Each end of a pulse coil finishes in a terminal plate, to which the user bolts a cable lug. The plate lies in a groove of an insulating block.

Datum: the block's front face (y = 0) and the groove's centreline; mm.

- Groove 30.5 wide, open at the front, closed at y = 51.
- The coil's copper strip, 5.6 wide and 5 thick, lies under the plate from y = 3 to y = 21 and is joined to it.
- M10 bolt from above at y = 32, tightened to 15 N m into a captive nut below, 16 across flats.
- Two M4 threads in the block at x = ±10.5, y = 11.
- 4.4 kA peak, 115 A rms.
- The contact face must stay good when lugs are changed.

Needed: 120 a year.

This plate carries current from a narrow strip to a wide lug and must not turn when the bolt is tightened. It is sawn from 30 × 4 mm flat copper bar, drilled, tumbled and silver-plated 5 µm thick for the contact.

The bar's full width fits the groove with 0.5 mm of play, so the groove and the two M4 screws take the bolt's torque. The plate is 42 mm long, from y = 3 to y = 45, which covers the whole brazed lap and leaves 6 mm to the groove's end.

The weakest section is at the 11 mm bolt hole: (30 − 11) × 4 = 76 mm², against 28 mm² in the strip, so it runs at 115/76 = 1.5 A/mm². The M4 holes are 4.5 mm and sit either side of the strip. Being symmetrical, one shape serves both terminals.

The part in CadQuery (millimetres):

```python
"""Lead."""

import cadquery as cq

CLEAR = {4: 4.5, 6: 6.6, 8: 9, 10: 11}  # ISO 273 medium
LEAD_W = 30
LEAD_T = 4
LEAD_L = 42
LEAD_Y = 3
LEAD_SCREW_Y = 11
POST_Y = 32
LEAD_SCREWS = (-10.5, 10.5)

lead = (
    cq.Workplane("XY")
    .center(0, LEAD_Y + LEAD_L / 2)
    .rect(LEAD_W, LEAD_L)
    .extrude(LEAD_T)
)
lead = (
    lead.faces(">Z")
    .workplane(origin=(0, 0, LEAD_T))
    .pushPoints([(x, LEAD_SCREW_Y) for x in LEAD_SCREWS])
    .hole(CLEAR[4])
)
lead = (
    lead.faces(">Z")
    .workplane(origin=(0, 0, LEAD_T))
    .pushPoints([(0, POST_Y)])
    .hole(CLEAR[10])
)

result = lead
```
